Where two side panels of a snow-clearing robot meet in an upright gap of 2 to 4 mm, something must stand behind the gap and press a sponge seal, 20 mm wide, against both panels with about 100 N in all. There are six such seams a machine, 240 a year. It hangs from a frame rail, a welded steel tube 30 mm wide and 40 high with 1.5 mm walls, whose underside is 686 mm above the ground and whose outer side lies 2 mm inside the panels' outer faces; below, the upturned edge of a wheel-well roof ends at 530 mm, and the seal's seat must lie 4 mm inside the panels' outer faces.

The seal needs a flat, stiff seat that can be welded to the rail. I saw it from the rail's own 30 by 40 mm tube, so there is no extra stock to keep. The 40 mm side faces the panels. Between its rounded corners it leaves 34 mm of flat for the 20 mm seal. The seat lies 2 mm further in than the rail's outer side, so the post's back wall misses the rail, and the post is welded along its front and two sides only. That is enough: the seal's 100 N, 77.5 mm below the rail on average, puts less than 20 MPa on welds 1.5 mm thick.

At 155 mm long it ends 1 mm above the wheel-well's edge, so the seal covers nearly the whole seam between roof and rail, and the post doesn't touch the roof when the frame is set down. As it is held at the top only, the seal's 100 N bends it, but by less than 0.01 mm. A strip of sheet would do for strength, but would need folds to stay straight. The lower end stays open, so water runs out.

The part in CadQuery (millimetres):

```python
"""Seam post. Hangs from a rail behind an upright seam of the side panels, and carries its seal.

Drawn lying down, with its length along x about its middle; the 40 mm side at +z faces the panels."""

import cadquery as cq

FRAME_W = 30
FRAME_H = 40
FRAME_WALL = 1.5
FRAME_R = 3
SEAM_POST_L = 155
width = FRAME_H
height = FRAME_W
wall = FRAME_WALL
radius = FRAME_R
length = SEAM_POST_L

bore = (
    cq.Workplane("XY")
    .box(length, width - 2 * wall, height - 2 * wall)
    .edges("|X")
    .fillet(radius - wall)
)

result = (
    cq.Workplane("XY")
    .box(length, width, height)
    .edges("|X")
    .fillet(radius)
    .cut(bore)
)
```
